- Leads a robot's supply line, 22 mm thick, up from the frame and over toward the vehicle, clear of the machinery below.
- Datum: the seat in a socket. x points toward the vehicle, z up.
- Socket: bore 32.2 mm, 38 mm deep. Two M8 set screws press at z = 16, at right angles to each other. Below the seat the way is 28 mm wide.
- The line runs inside, and must not be bent tighter than 80 mm.
- A rubber bush for a bore of 26 mm is pressed into the lower end, and keeps the line off its edge.
- Its outer end must lie at least 350 mm out and 250 mm up. A cable grip with an M32 × 1.5 female thread, 14 mm deep, goes on there.
- The grip passes on a pull of up to 300 N.
- Sun, rain, and knocks from the crane's sling.
- 10 a year.

The line needs a smooth way, and the grip and the socket both ask for 32 mm outside. A round tube with one bend gives all that. With a 3 mm wall its bore is 26 mm, 4 mm more than the line, and about 2 mm of wall stays under the thread.

It rises 50 mm, of which 38 stand in the socket. Then it bends by 63° at a radius of 96 mm, three times its diameter, which a draw bender makes without wrinkles and the line accepts. A straight leg of 430 mm brings the tip 435 mm out and 331 mm up.

The pull bends it most at the socket's mouth. The tip is 525 mm from there, so 300 × 525 / 1,815 mm³ = 87 MPa. Stainless 304 yields at about 205 MPa, and doesn't rust where the set screws or a sling break the powder coat.

The model, in OpenSCAD:

```openscad
// Supply arm. Here x points away from the vehicle, so the arm leans toward -x.

$fn = 192;

ARM_D = 32;
ARM_WALL = 3;
ARM_R = 96;
ARM_BEND = 63;
ARM_FEED = 50;
ARM_REACH = 430;

eps = 0.01;

// Up out of the socket, then over toward the vehicle.
module arm_path(d, start, reach) {
    translate([0, 0, start])
        cylinder(d = d, h = ARM_FEED - start + eps);

    translate([-ARM_R, 0, ARM_FEED]) {
        rotate([90, 0, 0])
            rotate_extrude(angle = ARM_BEND)
                translate([ARM_R, 0])
                    circle(d = d);

        rotate([0, -ARM_BEND, 0])
            translate([ARM_R, 0, -eps])
                cylinder(d = d, h = reach + eps);
    }
}

difference() {
    arm_path(ARM_D, 0, ARM_REACH);
    arm_path(ARM_D - 2 * ARM_WALL, -eps, ARM_REACH + eps);
}
```
